Design the body between a robot arm's last joint and its tool flange. Heights are from the top of the joint's 0.5 mm running gap; angles are about the axis.
- Joint: 50 mm rim, end face at 7 mm; M3 threads on a 44 mm circle at ±18°, ±54°, ±126° and ±162°; 3 mm clocking hole on that circle at 144°. Its fixed half is 76 mm across. Cables come up its axis through a rubber guard 13 mm across, which stands 1 mm above the end face.
- Tool flange: outer face at 67 mm, disc 70 x 12 mm, spigot 54 x 5 mm with an O-ring. Six M3 screws on a 62 mm circle from 30°, a 3 mm pin at 60°.
- Inside: a 50 mm board on M3 pillars 15 mm high at (0, ±17), plugs 13 mm high above it; M3 threads at (17, 0) and (-13.75, ±10).
- M16 x 1.5 gripper socket at 180°, 41 mm up, clear of the tool.
- Peak torque 28 N m; 3 kg held 100 mm beyond the flange.
- Light, splash-proof, under 90 mm across. 400 yearly.

Nearly every face here is round about one axis, so I turn the head from 6061 bar in two chuckings, drill it from both ends, cut the socket's hole from the side and paint it. No pattern is needed.

It is 62 mm long and flares from 76.8 mm at the joint to 81.5 mm. The joint end has a 50 mm recess, 7 mm deep, under a 7 mm web that takes the joint's screws. The flange drops into a 70 mm seat 7 mm deep, so it stands 5 mm proud. A 54 mm bore below takes its spigot and lets the board pass with 2 mm all round.

Weight comes off where no thread needs metal. Between 16 and 31 mm the bore opens to 70 mm, leaving a wall of at least 4.7 mm all round but for one spot: where the lower edge of the socket's spot face overlaps the hollow by 0.5 mm, 1.5 mm is left over a width of about 6 mm. The full wall on either side carries the load past it. Above that the wall stays thick, for 9 mm of flange thread and 9.5 mm of socket thread. The socket's spot face is sunk into the side.

The model, in CadQuery:

```python
"""Tool head."""

import math
import cadquery as cq

TOOL_LENGTH = 175
LEAD = 0.5  # lead-in chamfer
SEAM = 0.5  # running gap between a joint ring and its link, and the seam of a rear cover
CLEAR = {2: 2.4, 2.5: 2.9, 3: 3.4, 4: 4.5, 6: 6.6}
OUTPUT_T = 4
RIM_OUT = 2.5  # the gear's rim stands out of the housing and carries the joint ring
DOWEL_D = 3
WEB = 7
WEB_HOLE = 24
BRACKET_POSTS = 34
HEAD_D, HEAD_EDGE = 81.5, 3
HEAD_BORE, HEAD_HOLLOW, HEAD_HOLLOW_Z = 54, 70, (16, 31)  # the hollow lightens the far end of the arm
FLANGE_D, FLANGE_PROUD = 70, 5
FLANGE_T = 12
FLANGE_SCREWS = 6
FLANGE_PCD = 62
FLANGE_TAP = 9
FLANGE_DOWEL_IN = 7  # the dowel that clocks the tool flange to the last joint is pressed so far into the head
TOOL_SOCKET_R, TOOL_SOCKET_Z, TOOL_SOCKET_TAIL = 36.5, 41, 10  # sunk in the back of the head, clear of the tool


class Module:
    """Sizes of a dual-joint module. A drive's z runs toward its output, from the seat of the gear."""

    def __init__(self, r, roll, ring, rim, length, pilot, link_pcd, link_n, link_m):
        self.r, self.roll, self.pilot = r, roll, pilot
        self.link_pcd, self.link_n, self.link_m = link_pcd, link_n, link_m
        self.sunk = rim - RIM_OUT  # the housing's end face
        self.link_face = self.sunk + ring + SEAM
        self.recess = length + OUTPUT_T - self.link_face


WRIST = Module(r=38, roll=96.5, ring=11, rim=16.5, length=28.5, pilot=50, link_pcd=44, link_n=10, link_m=3)
HEAD_FLOOR = WRIST.recess + WEB
TOOL_SOCKET = cq.Plane(origin=(-TOOL_SOCKET_R, 0, TOOL_SOCKET_Z), xDir=(0, 0, 1), normal=(-1, 0, 0))
HEAD_H = TOOL_LENGTH - FLANGE_PROUD - (WRIST.roll - WRIST.sunk + WRIST.link_face)


def circle_of(pcd, count, start=0.0):
    turns = [math.radians(start + 360 * k / count) for k in range(count)]
    return [(pcd / 2 * math.cos(t), pcd / 2 * math.sin(t)) for t in turns]


def link_holes(m):
    """The two gaps in the circle take the output flange's own screws."""
    return [p for k, p in enumerate(circle_of(m.link_pcd, m.link_n, 90)) if k % (m.link_n // 2)]


def dowel_hole(m):
    return circle_of(m.link_pcd, 1, 90 + 540 / m.link_n)


BRACKET_HOLES = circle_of(BRACKET_POSTS, 2, 90)
HEAD_EARTH_HOLE, HEAD_CLAMP_HOLES = circle_of(BRACKET_POSTS, 1), circle_of(BRACKET_POSTS, 5)[2:4]
FLANGE_HOLES = circle_of(FLANGE_PCD, FLANGE_SCREWS, 30)
FLANGE_DOWEL_HOLE = circle_of(FLANGE_PCD, 1, 60)


def turned(*corners):
    """A round piece about z, from the (diameter, z) corners of its half section."""
    points = [(d / 2, z) for d, z in corners]
    return cq.Workplane("XZ").polyline(points).close().revolve(360, (0, 0, 0), (0, 1, 0))


def pins(points, d, z, depth):
    """Round cutters that go down from z."""
    return cq.Workplane("XY", origin=(0, 0, z)).pushPoints(points).circle(d / 2).extrude(-depth)


def hub_cuts(m):
    """All that is cut for a joint's output: pilot recess, cable hole, screw holes, dowel hole and post threads"""
    top = m.recess + WEB
    return (
        turned((0, -1), (m.pilot + 2 * LEAD + 2, -1), (m.pilot, LEAD), (m.pilot, m.recess),
               (WEB_HOLE, m.recess), (WEB_HOLE, top + 3), (0, top + 3))
        .union(pins(link_holes(m), CLEAR[m.link_m], top, WEB + 1))
        .union(pins(BRACKET_HOLES, 3, top, WEB + 1))
        .union(pins(dowel_hole(m), DOWEL_D - 0.02, top, top))
    )


seat = HEAD_H + FLANGE_PROUD - FLANGE_T

head = (
    cq.Workplane("XZ")
    .moveTo(0, 0)
    .lineTo(0, HEAD_H)
    .lineTo(HEAD_D / 2 - HEAD_EDGE, HEAD_H)
    .tangentArcPoint((HEAD_D / 2, HEAD_H - HEAD_EDGE), relative=False)
    .lineTo(HEAD_D / 2, HEAD_H - 12)
    .tangentArcPoint((WRIST.r + 0.4, 0), relative=False)
    .close()
    .revolve(360, (0, 0, 0), (0, 1, 0))
)

bore = turned(
    (0, HEAD_H), (FLANGE_D + 0.6, HEAD_H), (FLANGE_D, HEAD_H - 0.3), (FLANGE_D, seat),
    (HEAD_BORE + 2, seat), (HEAD_BORE, seat - 1), (HEAD_BORE, HEAD_FLOOR), (0, HEAD_FLOOR),
)
hollow = turned(
    (WEB_HOLE, HEAD_HOLLOW_Z[0]), (HEAD_HOLLOW, HEAD_HOLLOW_Z[0]),
    (HEAD_HOLLOW, HEAD_HOLLOW_Z[1]), (WEB_HOLE, HEAD_HOLLOW_Z[1]),
)

head = (
    head.cut(bore)
    .cut(hollow)
    .cut(hub_cuts(WRIST))
    .cut(pins(HEAD_EARTH_HOLE + HEAD_CLAMP_HOLES, 3, HEAD_FLOOR, WEB))
    .cut(pins(FLANGE_DOWEL_HOLE, DOWEL_D - 0.02, seat, FLANGE_DOWEL_IN))
    .cut(pins(FLANGE_HOLES, 3, seat, FLANGE_TAP))
    # M16 x 1.5, spot-faced
    .cut(cq.Workplane(TOOL_SOCKET).circle(8).extrude(-TOOL_SOCKET_TAIL))
    .cut(cq.Workplane(TOOL_SOCKET).circle(10.5).extrude(6))
)

result = head
```
